Fixed to the pinion of a quarter-turn air drive, this piece ends the 90° stroke at both sides by running against one of two M8 stop bolts. Seen from above, the bolts come in parallel from the right, 14 mm to either side of the pinion's axis; their flat ends, 6.4 mm across, stand 15 mm from the axis and move 1 mm in or out for trimming. The pinion is 24 mm round there, with four flats 18.9 mm apart over a height of 8 mm and a 30 mm spacer above, all inside a round room of 48 mm in which the piece must turn fully before the bolts are fitted; at 8 bar the drive brings 113 N·m, it changes 20 times an hour, day and night, and 3,000 drives are built a year.

The shape is flat and the same through its height, so it is laser cut from 8 mm C45 plate. Its 19 mm square hole is broached, and the piece is hardened, since a bolt strikes it at every change.

Two straight flanks at right angles, each 15 mm from the axis, meet the bolts a quarter turn apart. Between them the edge follows a 14 mm radius, comes no further than 15.4 mm from the axis and passes the bolt ends freely. Each flank runs far enough out to back the whole bolt end while the bolt is untrimmed. The outermost corners reach 23.4 mm, so the cam still turns fully in its 48 mm room.

A stop at 8 bar takes 112.6 / 0.014 = 8.0 kN. On a 6.4 mm bolt end that is 250 MPa, which is why the plate is steel. A bolt trimmed 1 mm in stops the cam 5.7° early, and the flank then meets only the inner edge of the bolt end, at a lever of 9.4 mm: 112.6 / 0.0094 = 12.0 kN, and far more than 250 MPa at that edge. Trimmed 1 mm out, the bolt lets the cam run 3.4° on, until the 1 mm corner at the flank's end digs into the bolt end at a lever of 16.7 mm: 112.6 / 0.0167 = 6.7 kN. Either way the bolt end will be beaten down, and each new setting turns a fresh spot of it to the cam, so a trimmed stop must be set again after its first strokes, and again until it holds; whether the bolt lasts there at 8 bar has still to be tried. The pinion's flats carry about 113,000 / (4 x 7.4 x 8 x 3.7) = 129 MPa on average. The hole's corners have a 2 mm radius, so its sides stay straight to 7.5 mm from their middle, just past the edges of these flats at 7.4 mm. A 3 mm radius would foul those edges by 0.08 mm, and still by 0.03 mm with a usual 0.2 mm break on them. The 14 mm radius outside keeps 2.8 mm of wall behind the hole's corner, where 15 mm would leave 2.4 mm.

The part in FreeCAD (millimetres):

```python
"""Stop cam. Each straight flank meets one stop bolt, a quarter turn apart."""

import FreeCAD as App
import Part
from FreeCAD import Vector

STOP_FACE, STOP_REACH, STOP_CAM_T, STOP_SQUARE, STOP_CORNER = 15, 18.5, 8, 19, 2  # the corners clear the edges of the pinion's flats

# x, y and radius of each corner
STOP_CAM = [(STOP_FACE, -STOP_FACE, 14), (STOP_FACE, STOP_REACH, 1), (-STOP_REACH, STOP_REACH, 16), (-STOP_REACH, -STOP_FACE, 1)]

side = STOP_FACE + STOP_REACH
cam = Part.makeBox(side, side, STOP_CAM_T, Vector(-STOP_REACH, -STOP_FACE, 0))
for x, y, r in STOP_CAM:
    middle = Vector(x, y, STOP_CAM_T / 2)
    cam = cam.makeFillet(r, [e for e in cam.Edges if e.CenterOfMass.distanceToPoint(middle) < 0.001])

square = Part.makeBox(STOP_SQUARE, STOP_SQUARE, STOP_CAM_T, Vector(-STOP_SQUARE / 2, -STOP_SQUARE / 2, 0))
square = square.makeFillet(STOP_CORNER, [e for e in square.Edges if e.BoundBox.ZLength > STOP_CAM_T / 2])

result = cam.cut(square)
Part.show(result)
```
